The encoder at the rear of a servo motor needs a closed cover, which also carries the signal receptacle. Datum: the joint face on the motor's housing, with distances rearward and heights above the shaft's axis.
- Housing: flat face with four M4 threads, 7.5 deep, at (−26.5, 42.5) as seen from the motor's front, and each quarter turn
- Encoder inside: 72 mm across at the joint, 66 across at 19; looped leads reach back to 38.5
- Receptacle MS3102, shell size 20, pointing up at 20: back 26.5 across and 7 deep, solder cups 12 deep; four M3 screws 29.4 apart; its flat gasket is 35.6 outside and 2 thick
- A rubber gasket, 2 thick, seals the joint
- Room: 65 behind the joint; receptacle's face at most 75 high
- IP67 in coolant spray; 20,000 a year

A closed cup with a pad on top is a natural die casting, here in A380. Only two places need milling: the joint face and the receptacle's pad.

The cup is 41 mm in radius outside and 38 inside, which clears the 72 mm encoder by 2 mm at the joint. It is 42 mm long with a 3 mm end wall, so the leads' loops just fit. Fins run along the cup.

The pad's top lies 66 mm above the axis and its roof is 7.5 thick. The M3 holes are 6.4 deep with the drill's point, so they stay closed. The receptacle's gasket lies in a round recess, 36 across.

Both gasket seats are 1.55 deep and squeeze 2 mm rubber by 22%. The joint's four screws sit in lobes outside the seal, where a 6 mm flange pulls metal onto metal.

CAD program (CadQuery, mm):

```python
"""Encoder cover. The origin is on the shaft's axis in the joint face; y points up and z forward, into the motor, so that distances rearward are negative z."""

import math
import cadquery as cq

STOCK = 0.5  # on cast faces that are machined
DRAFT, DRAFT_FIN = 1, 0.7
GASKET_GAP = 1.55
SEAT_R = 3.2
PITCH = {3: 0.5, 4: 0.7, 5: 0.8, 6: 1, 8: 1.25}
TAP_DRILL = {3: 2.5, 4: 3.3, 5: 4.2, 6: 5, 8: 6.8}
CLEAR = {3: 3.4, 4: 4.5, 5: 5.5, 6: 6.6, 8: 9}
POINT = math.tan(math.radians(31))  # height of a drill's point over its radius
FLANGE_T, FRAME_L, HOUSING_L, COVER_L = 12, 121, 48, 42
FRAME_END = -FLANGE_T - FRAME_L
HOUSING_END = FRAME_END - HOUSING_L
ENCODER_AT = -201
COVER_HALF, COVER_NECK_R, COVER_LOBE, COVER_FLANGE_T = 49, 45.5, (-32, 22), 6
COVER_SCREW = (-26.5, 42.5)  # in the top lobe; the others follow at 90 degrees
CUP_R, CUP_WALL, FIN_EDGE = 41, 3, 2.5
COVER_FINS, COVER_FIN_T, COVER_FIN_TOP = (-17, -8.5, 0, 8.5, 17), 2.8, 48.8
CORNER_FINS, CORNER_FIN_R = (30.6, 40.2, 49.8, 59.4), 45.3
COVER_PAD_W, ENCODER_UP = 41.2, 66
COVER_PAD_WALL, COVER_PAD_ROOF = 3.2, 7.5
COVER_SEAT = (42.5, 19.6, 61.5)  # the gasket's: radius, half width and top
MS_PITCH = 29.4
MS_CUTOUT = 28
MS_SEAT, MS_THREAD = 36, 4.6  # the gasket's seat, and the screws' blind threads


def lean(depth, angle=DRAFT):
    return abs(depth) * math.tan(math.radians(angle))


def drill_depth(d, thread):
    """Depth of a blind thread's core hole, without the drill's point."""
    return thread + 2 * PITCH[d]


def blind_thread(d, thread):
    """A tapped blind hole, from z = 0 down."""
    core, deep = TAP_DRILL[d] / 2, drill_depth(d, thread)
    return (
        cq.Workplane("XZ")
        .polyline([(0, 0), (d / 2, 0), (d / 2, -thread), (core, -thread), (core, -deep), (0, -deep - POINT * core)])
        .close()
        .revolve(360, (0, 0, 0), (0, 1, 0))
        .val()
    )


def rounded_top(z, left, right, bottom, top, corner):
    """A rectangle at height z with its two top corners rounded."""
    return (
        cq.Workplane("XY", origin=(0, 0, z))
        .moveTo(right, bottom)
        .lineTo(right, top - corner)
        .tangentArcPoint((right - corner, top), relative=False)
        .lineTo(left + corner, top)
        .tangentArcPoint((left, top - corner), relative=False)
        .lineTo(left, bottom)
        .close()
    )


def fin_section(z, x, top, thick, root):
    return rounded_top(z, x - thick / 2, x + thick / 2, root, top, thick * 0.42)


ENCODER_MID = ENCODER_AT - HOUSING_END
COVER_OPENING = (CUP_R - CUP_WALL, COVER_PAD_W / 2 - COVER_PAD_WALL, ENCODER_UP - COVER_PAD_ROOF)


def keyhole(z, radius, half, top, corner):
    """Round the cup and up into the receptacle's pad."""
    neck = math.sqrt((radius + corner) ** 2 - (half + corner) ** 2)
    x, y = (c * radius / (radius + corner) for c in (half + corner, neck))
    return (
        cq.Workplane("XY", origin=(0, 0, z))
        .moveTo(-x, y)
        .threePointArc((0, -radius), (x, y))
        .tangentArcPoint((half, neck), relative=False)
        .lineTo(half, top - corner)
        .tangentArcPoint((half - corner, top), relative=False)
        .lineTo(corner - half, top)
        .tangentArcPoint((-half, top - corner), relative=False)
        .lineTo(-half, neck)
        .tangentArcPoint((-x, y), relative=False)
        .close()
    )


def fin_side(top):
    """(height, z) of a fin as seen from the side, with its rear corner rounded off."""
    corner = (top - 0.8, 0.8 - COVER_L)
    return (
        cq.Sketch()
        .polygon([(0, 0), (top + 1.5, 0), (top + 1.5, 12 - COVER_L), corner, (0, 0.8 - COVER_L), (0, 0)])
        .vertices(cq.selectors.NearestToPointSelector((*corner, 0)))
        .fillet(FIN_EDGE)
    )


def cover_casting():
    start = 1 - COVER_FLANGE_T
    pad_top = ENCODER_UP + STOCK + lean(COVER_L)
    down = cq.Vector(0, 0, -1)

    cup_l = COVER_L + start
    cup = cq.Solid.makeCone(CUP_R, CUP_R - lean(cup_l), cup_l, cq.Vector(0, 0, start), down)
    casting = cq.Workplane(obj=cup).faces("<Z").edges().fillet(0.6)

    side = cq.Workplane("YZ").placeSketch(fin_side(COVER_FIN_TOP)).extrude(CUP_R, both=True)
    for x in COVER_FINS:
        root = math.sqrt((CUP_R - 3) ** 2 - x**2)
        fin = fin_section(start, x, COVER_FIN_TOP, COVER_FIN_T, root).extrude(-cup_l, taper=DRAFT_FIN).intersect(side)
        for turn in (90, 180, 270):
            casting = casting.union(fin.rotate((0, 0, 0), (0, 0, 1), turn))

    envelope = cq.Workplane("XZ").placeSketch(fin_side(CORNER_FIN_R)).revolve(360, (0, 0, 0), (0, 1, 0))
    fin = fin_section(start, 0, CORNER_FIN_R, COVER_FIN_T, CUP_R - 3).extrude(-cup_l, taper=DRAFT_FIN).intersect(envelope)
    for turn in (0, 90, 180, 270):
        for angle in CORNER_FINS:
            if abs((turn + angle + 180) % 360 - 180) > CORNER_FINS[0] + 1:  # without the one next to the pad on each side
                casting = casting.union(fin.rotate((0, 0, 0), (0, 0, 1), turn + angle))

    # The joint flange: a ring with four screw lobes
    flange_t = COVER_FLANGE_T + STOCK
    ring = cq.Solid.makeCone(COVER_NECK_R, COVER_NECK_R - lean(flange_t), flange_t, cq.Vector(0, 0, STOCK), down)
    casting = casting.union(cq.Workplane(obj=ring))
    lobe = rounded_top(STOCK, *COVER_LOBE, 0, COVER_HALF, 1.5).extrude(-flange_t, taper=DRAFT)
    for turn in (0, 90, 180, 270):
        casting = casting.union(lobe.rotate((0, 0, 0), (0, 0, 1), turn))

    # The receptacle's pad
    pad = (
        cq.Workplane("XY", origin=(0, 0, STOCK))
        .polyline([(COVER_PAD_W / 2, 20), (COVER_PAD_W / 2, pad_top), (-COVER_PAD_W / 2, pad_top), (-COVER_PAD_W / 2, 20)])
        .close()
        .extrude(-COVER_L - STOCK, taper=DRAFT)
    )
    opening = keyhole(STOCK, *COVER_OPENING, 1.5).extrude(CUP_WALL - COVER_L - STOCK, taper=1.2)
    return casting.union(pad).cut(opening)


# Machined joint face and receptacle face
machined = cq.Workplane("XY").box(120, 120, 50, centered=(True, False, False)).translate((0, ENCODER_UP - 120, -50))
cover = cover_casting().intersect(machined)
cover = cover.cut(keyhole(0, *COVER_SEAT, SEAT_R).extrude(-GASKET_GAP))

cover = (
    cover.copyWorkplane(cq.Workplane("XY"))
    .polarArray(math.hypot(*COVER_SCREW), math.degrees(math.atan2(COVER_SCREW[1], COVER_SCREW[0])), 360, 4)
    .hole(CLEAR[4], COVER_FLANGE_T + 0.5)
)

thread = blind_thread(3, MS_THREAD)
cover = (
    cover.copyWorkplane(cq.Workplane("ZX", origin=(0, ENCODER_UP, ENCODER_MID)))
    .pushPoints([(0, 0)])
    .cboreHole(MS_CUTOUT, MS_SEAT, GASKET_GAP, COVER_PAD_ROOF + 1.5)
    .rarray(MS_PITCH, MS_PITCH, 2, 2)
    .cutEach(lambda loc: thread.moved(loc), True)
)

result = cover
```
